A strong tension spring closes our circuit breaker, and I need the piece that holds its lower end. The spring stands upright, 55 mm in outside diameter, and ends in a hook of 8 mm wire with a 22 mm opening. It pulls with 690 N at rest and 2,100 N when charged, through 10,000 cycles.

Two upright M8 studs rise from the base, 80 mm apart, one on each side of the spring. The fitter has only hand tools. He must hook the spring in slack, then stretch it by about 25 mm, and later trim its force to set the closing speed. The hook must stay midway between the studs.

From the spring's axis there are 31 mm to the case's side wall, and 78 mm to the front cover in the direction of the studs. In its working position the anchor's axis is 27 mm above the base. It works indoors, lightly greased. One per breaker, 1,500 a year.

The two studs can do the stretching if the anchor is a crossbar between them: nuts on top draw it down from slack, and later set the spring's force. Nuts underneath lock it.

The bar is 16 mm bright C45, which passes through the hook's 22 mm opening. A shallow round groove in the middle, 14 mm at its neck, keeps the hook centred. That neck is also where bending is greatest. Each stud takes 1,050 N at 40 mm, so 42 N m / 269 mm³ = 156 MPa, less than half of C45's yield strength.

Nuts can't sit on a round bar, so the ends are milled to 12 mm across two flats. Each flat is 18 mm long, for a nut that measures 15 mm over its corners. The 8.4 mm holes slide freely on the M8 studs. With 9 mm beyond each hole's centre the bar is 98 mm long. It is turned, milled, drilled and zinc-plated.

CAD program (build123d, mm):

```python
"""Spring anchor. Two nuts draw it down its studs: they stretch the closing spring from slack, and set the closing speed.
Here the bar lies along z with its middle at the origin, and the upright studs run along x."""

from math import acos, asin, atan2, cos, degrees, dist, radians, sin, tan
from build123d import *

def polar(centre, radius, angle):
    return (centre[0] + radius * cos(radians(angle)), centre[1] + radius * sin(radians(angle)))


def heading(a, b):
    return degrees(atan2(b[1] - a[1], b[0] - a[0]))


def meet(a, ra, b, rb, side):
    """The point ra from a and rb from b, left (1) or right (-1) of the way from a to b."""
    d = dist(a, b)
    return polar(a, ra, heading(a, b) + side * degrees(acos((ra * ra + d * d - rb * rb) / (2 * ra * d))))


M3 = 3
M5 = 5
M8 = 8
M10 = 10
M12 = 12
M18 = 18
CLOSE_FIT = {M3: 3.2, M5: 5.3, M8: 8.4, M10: 10.5, M12: 13, M18: 19}  # ISO 273, fine
BUSH_FLANGE_T = 2
EYE_BOLT = (8, 18, 9, 75, 11)  # DIN 444, M8: hole, head, its thickness, length, start of the thread
DECK_T = 4
SHELF_Z = 200
BUTTON_WELL = 12
BUTTON_SEAT = 5.5
GAP, WIPE = 11, 4
CONTACT_SPRING_H = 56
MAIN = (172, 132)
CAM = (238, 275)
PIVOT = (70, 43)
LEVER_REAR = 70
LEVER_FRONT = 102
POLE_CRANK = 36
POLE_LINK = 65
DRIVE_CRANK = 55
LEVER_TILT = degrees(asin((GAP + WIPE) / 2 / LEVER_REAR))
LEVER_PIN, LEVER_PIN_SHUT = (polar(PIVOT, LEVER_FRONT, a) for a in (LEVER_TILT, -LEVER_TILT))
CRANK_PIN, CRANK_PIN_SHUT = (meet(MAIN, POLE_CRANK, p, POLE_LINK, 1) for p in (LEVER_PIN, LEVER_PIN_SHUT))
MAIN_TURN = heading(MAIN, CRANK_PIN) - heading(MAIN, CRANK_PIN_SHUT)
DRIVE_PIN, DRIVE_PIN_SHUT = (polar(MAIN, DRIVE_CRANK, a) for a in (MAIN_TURN / 2, -MAIN_TURN / 2))
THROW = 25
CLOSING_ANCHOR = (CAM[0], 50)
OPENING_ANCHOR = (208, 362)
ANCHOR_D = 16
ANCHOR_FLATS = 12
ANCHOR_SEAT_L = 18
ANCHOR_STUDS = (-40, 40)
ANCHOR_NECK, SPOOL_NECK, OPENING_NECK, CLOSING_WIRE, OPENING_WIRE = 14, 20, 13, 8, 4.5
SPRING_PIN = polar(CAM, THROW, -90)
SPOOL_SEAT = (SPOOL_NECK + CLOSING_WIRE) / 2
CLOSING_SEATS = [polar(CLOSING_ANCHOR, (ANCHOR_NECK + CLOSING_WIRE) / 2, -90), polar(SPRING_PIN, SPOOL_SEAT, 90)]  # the middle of each hook's wire, beyond its neck
OPENING_SEATS = [polar(p, -d / 2, heading(DRIVE_PIN, OPENING_ANCHOR)) for p, d in ((DRIVE_PIN, OPENING_NECK + OPENING_WIRE), (OPENING_ANCHOR, EYE_BOLT[0] - OPENING_WIRE))]
SOLENOID_STROKE = 6
CORE_H = 14
PLUNGER_FACE = CORE_H + SOLENOID_STROKE
CORE_SEAT = CORE_H - 8
RETURN_LENGTH = 40
LATCH_SPRING_LENGTH = 60
HOOK_SPRING_LENGTH = 106
PUSH_SPRING_ZS = (SHELF_Z + DECK_T + BUSH_FLANGE_T, 266)
SPRINGS = {
    "closing": (CLOSING_WIRE, 55, 14.25, 200.5, dist(*CLOSING_SEATS), "hooks"),
    "opening": (OPENING_WIRE, 32, 28, 170.5, dist(*OPENING_SEATS), "hooks"),
    "return": (0.7, 7, 26, 30, RETURN_LENGTH, "hooks"),
    "latch": (1.2, 9, 22, 41, LATCH_SPRING_LENGTH, "hooks"),
    "hook": (1.8, 14, 28, 72, HOOK_SPRING_LENGTH, "hooks"),
    "contact": (7, 37, 4, 62.6, CONTACT_SPRING_H, "closed"),
    "plunger": (0.5, 6, 9, 19, PLUNGER_FACE - CORE_SEAT, "closed"),
    "button": (0.9, 14, 4, 26, BUTTON_WELL + BUTTON_SEAT, "closed"),
    "push": (1.1, 10, 20, 76, PUSH_SPRING_ZS[1] - PUSH_SPRING_ZS[0], "closed"),
}
ON_BASE = (Align.CENTER, Align.CENTER, Align.MIN)
CUT = Mode.SUBTRACT


def outline(points):
    """A face through corners (u, v) or rounded corners (u, v, radius)."""
    corners, stops = [Vector(p[0], p[1]) for p in points], []
    for k, corner in enumerate(corners):
        radius = points[k][2] if len(points[k]) > 2 else 0
        back, on = (corners[k - 1] - corner).normalized(), (corners[(k + 1) % len(corners)] - corner).normalized()
        if radius:
            half = acos(back.dot(on)) / 2
            stops.append([corner + back * (radius / tan(half)), corner + (back + on).normalized() * (radius / sin(half) - radius), corner + on * (radius / tan(half))])
        else:
            stops.append([corner])
    edges = []
    for stop, following in zip(stops, stops[1:] + stops[:1]):
        if len(stop) == 3:
            edges.append(Edge.make_three_point_arc(*stop))
        if (following[0] - stop[-1]).length > 1e-6:
            edges.append(Edge.make_line(stop[-1], following[0]))
    face = Face(Wire(edges))
    return face if face.normal_at().Z > 0 else -face


def spin(profile, place=Location(), mode=Mode.ADD):
    """Revolves a half section (r, z) about the z axis of a place."""
    section = profile if isinstance(profile, Face) else outline(profile)
    revolve(place * (Plane.XZ * section), Axis.Z.located(place), mode=mode)


def drill(d, depth, along, *places):
    with Locations(*(Plane(place, z_dir=along).location for place in places)):
        Cylinder(d / 2, depth, align=ON_BASE, mode=CUT)


def cross_hole(d, *heights):
    """Holes through a shaft or hub, along x."""
    drill(d, 100, (1, 0, 0), *((-50, 0, z) for z in heights))


def hook_groove(neck, seat, z):
    """A round groove for a spring's hook."""
    with Locations((0, 0, z)):
        Torus(neck / 2 + seat, seat, mode=CUT)


def shaft(d, z0, z1, edge=0.5):
    spin([(0, z0), (d / 2 - edge, z0), (d / 2, z0 + edge), (d / 2, z1 - edge), (d / 2 - edge, z1), (0, z1)])


end, seat = ANCHOR_STUDS[1] + ANCHOR_SEAT_L / 2, SPRINGS["closing"][0] / 2
with BuildPart() as part:
    shaft(ANCHOR_D, -end, end, 1)
    hook_groove(ANCHOR_NECK, seat, 0)
    with Locations(*((side * ANCHOR_FLATS, 0, z) for side in (-1, 1) for z in ANCHOR_STUDS)):
        Box(ANCHOR_FLATS, ANCHOR_D, ANCHOR_SEAT_L, mode=CUT)
    cross_hole(CLOSE_FIT[M8], *ANCHOR_STUDS)

result = part.part
```
